Between the hollow rod of an electric cylinder and the fork that carries its load sits one joining piece. 300 are needed a year.

Datum: the rod's end face; up is toward the fork.

- Rod: outside 39.9 mm, chromed, with an M27 x 1.5 thread inside, 33 mm deep. The joint is tightened to 100 N m.
- Fork: its flat foot sits 12 mm up. The foot has a round-ended pocket, 30 x 20 mm and 4.3 mm deep, to stop it turning. One M10 screw comes down through it on the axis and ends 12 mm below the foot.
- When the cylinder overruns inward, the rod's end face dips 8 mm below the outer edge of a 40 mm wiper seal. At assembly the cap that holds this wiper is slid down over the joining piece, before the fork goes on.
- Load: 6.4 kN push or pull, and 12 N m of twist.

Three jobs stack up along one axis: plug, collar and lug. I turn the first two from C45 bar and mill the lug with its tapped hole.

The plug is M27 and 30 mm long, with a 3 mm relief under the collar so that the collar seats flat on the rod. At 100 N m the joint is far from turning under a 12 N m twist. The lug is no grip for that torque: its flats are 10 mm long and 3.5 mm high below the chamfer, and a spanner would press on their ends with about 10 kN and crush them. So the collar's top has two 6 mm holes for a pin spanner, 6 mm deep and 14.5 mm from the axis, one facing each flat of the lug; each pin takes 3.4 kN, about 96 MPa on the hole's wall. The spanner is made for this part, with a slot 20.5 mm wide and 5 mm deep across its face, so that it clears the lug and lies on the collar; pins that had to reach past the lug would bend and bruise the holes.

The collar is 12 mm high and Ø39.9, the same as the rod. On an overrun it slides into the wiper, and a step there would cut the lip. For the same reason it is chromed and its lower edge is broken by 0.5 mm. Its upper edge has a 1 mm chamfer, smoothed before chroming, as a sharp edge would cut the lip when the wiper is slid on over it.

The lug is 29.9 x 19.9 mm, 0.1 mm under the pocket, and 4 mm high, so the fork rests on the collar and not on the lug. The M10 thread runs 19 mm deep from the lug's top, and 16 mm of screw engages. At 6.4 kN that screw sees about 110 MPa.

The part in CadQuery (millimetres):

```python
"""Rod end. Plugs the rod (M27 x 1.5) and carries the fork on its collar; the lug stops the fork turning."""

import cadquery as cq

PITCH = {3: 0.5, 4: 0.7, 5: 0.8, 6: 1, 8: 1.25, 10: 1.5}
CORE = {3: 2.5, 4: 3.3, 5: 4.2, 6: 5, 8: 6.8, 10: 8.5}
POINT = 0.3  # a drill's point, by its diameter
LEAD_IN = 0.5
RELIEF_W, RELIEF_DEEP = 3, 1.1  # thread relief
TONGUE_PLAY = 0.1
ROD_D = 40
ROD_PLAY = 0.1
PLUG_D = 27
PLUG_L = 30
ROD_END_L = 12
WIPER_EDGE = 1  # lets the wiper's lip slide on; smoothed before chroming
SPANNER_D, SPANNER_DEEP, SPANNER_R = 6, 6, 14.5  # holes for a pin spanner, and their distance from the axis
LUG_L, LUG_W, LUG_H, LUG_TAP = 30, 20, 4, 19  # clocks the fork on the rod end


def half_section(*points):
    """A profile of (radius, z) to be turned about Z."""
    return cq.Workplane("XZ").polyline(points).close()


def drill(at, d, depth, point=False):
    """A hole down from a point on a face; point: it ends in the drill's cone."""
    r = d / 2
    room = half_section((0, 0), (r, 0), (r, -depth), (0, -depth - POINT * d * point))
    return room.revolve(360, (0, 0, 0), (0, 1, 0)).translate(at)


def tap(at, d, depth):
    """A blind tapped hole, drilled three pitches deeper than its thread."""
    return drill(at, CORE[d], depth + 3 * PITCH[d], point=True).union(drill(at, d, depth))


r, p = (ROD_D - ROD_PLAY) / 2, PLUG_D / 2
end = half_section(
    (0, -PLUG_L), (p - 1, -PLUG_L), (p, 1 - PLUG_L), (p, -RELIEF_W), (p - RELIEF_DEEP, -RELIEF_W), (p - RELIEF_DEEP, 0),
    (r - LEAD_IN, 0), (r, LEAD_IN), (r, ROD_END_L - WIPER_EDGE), (r - WIPER_EDGE, ROD_END_L), (0, ROD_END_L),
).revolve(360, (0, 0, 0), (0, 1, 0))

lug = (
    cq.Workplane("XY", origin=(0, 0, ROD_END_L))
    .slot2D(LUG_L - TONGUE_PLAY, LUG_W - TONGUE_PLAY)
    .extrude(LUG_H)
    .faces(">Z").edges().chamfer(LEAD_IN)
)

end = end.union(lug).cut(tap((0, 0, ROD_END_L + LUG_H), 10, LUG_TAP))
for s in (1, -1):
    end = end.cut(drill((0, s * SPANNER_R, ROD_END_L), SPANNER_D, SPANNER_DEEP, point=True))

result = end
```
